- Job: stops the top flange of a vibrating screen's wall from bending up where a clamping knob pushes against it. One stands 40 mm to each side of every knob.
- Datum: the corner between the wall's inner face (u 0, inward) and the flange's underside (v 0, downward).
- The flange is 3 mm steel sheet. It ends in a lip whose inner face is at u 39 and which reaches down to v 15. Both folds have an inner radius of 3 mm.
- The wall is the same 3 mm sheet. Along its outside, from v 3 to v 33, a 20 x 30 x 2 mm steel tube is welded, 1,218 mm long. It runs behind all five of the wall's knobs, but the foremost of these parts stands 20 mm beyond its end, where the last 78 mm of the wall are bare.
- The knob's thread is at u 17. Turned hard, it pushes the flange up with 2,500 N, shared by two of these parts.
- Below, a steel bar can come up to v 20.
- Wet, shaken at 24 Hz.
- Quantity: 1,200 a year.

Without support, an 80 mm length of flange would take the knob's force in bending: 2,500 x 17 / (80 x 3² / 6) = 354 N/mm², well over the 235 at which S235 yields. A small upright plate on each side of the knob takes that moment to the wall instead. The wall is no thicker, but the tube on its outside spreads the moment of nine of the ten plates along it: 9 x 1,250 x 17 / (1,218 x 3² / 6) = 105 N/mm². The foremost plate stands beyond the tube, and the 78 mm of bare wall there take its share: 1,250 x 17 / (78 x 3² / 6) = 182 N/mm², below yield but with the least to spare.

Each is laser cut from 6 mm S235 and welded in. It is a flat piece with no bend or hole, which suits 1,200 a year.

It is 15 mm high, level with the lip's edge, so it stays 5 mm above the bar. The upper corners are rounded to 4 mm to clear the 3 mm folds, which leaves 11 mm of height at the wall. There the plate alone sees 1,250 x 17 / (6 x 11² / 6) = 176 N/mm², still below yield. The width of 38.5 mm leaves 0.5 mm to the lip, so it drops in without fitting.

The model, in OpenSCAD:

```openscad
// Knob gusset. One on each side of a knob's nut, so that a hard-turned knob (2.5 kN) does not bend the flange up.
// Drawn at its height and distance from the machine's middle: the datum is at x = 265, z = 585, with u toward -x and v toward -z.

$fn = 96;

// sheet of the box, and its inner bend radius
SHEET = 3;
BEND = 3;
PLATE = 6;
BOX_X = 268;
BOX_TOP = 588;
INNER_X = BOX_X - SHEET;
TOP_FLANGE = 45;
LIP = 18;
KNOB_GUSSET_PLAY = 0.5;

lip = BOX_X - TOP_FLANGE + SHEET + KNOB_GUSSET_PLAY;
low = BOX_TOP - LIP;
top = BOX_TOP - SHEET;

// A plate with its two upper corners rounded.
module outline(radius) {
    hull() {
        translate([lip, low])
            square([INNER_X - lip, top - low - radius]);
        for (x = [lip + radius, INNER_X - radius])
            translate([x, top - radius])
                circle(r = radius);
    }
}

module gusset() {
    rotate([90, 0, 0])
        linear_extrude(height = PLATE, center = true)
            outline(BEND + 1);
}

gusset();
```
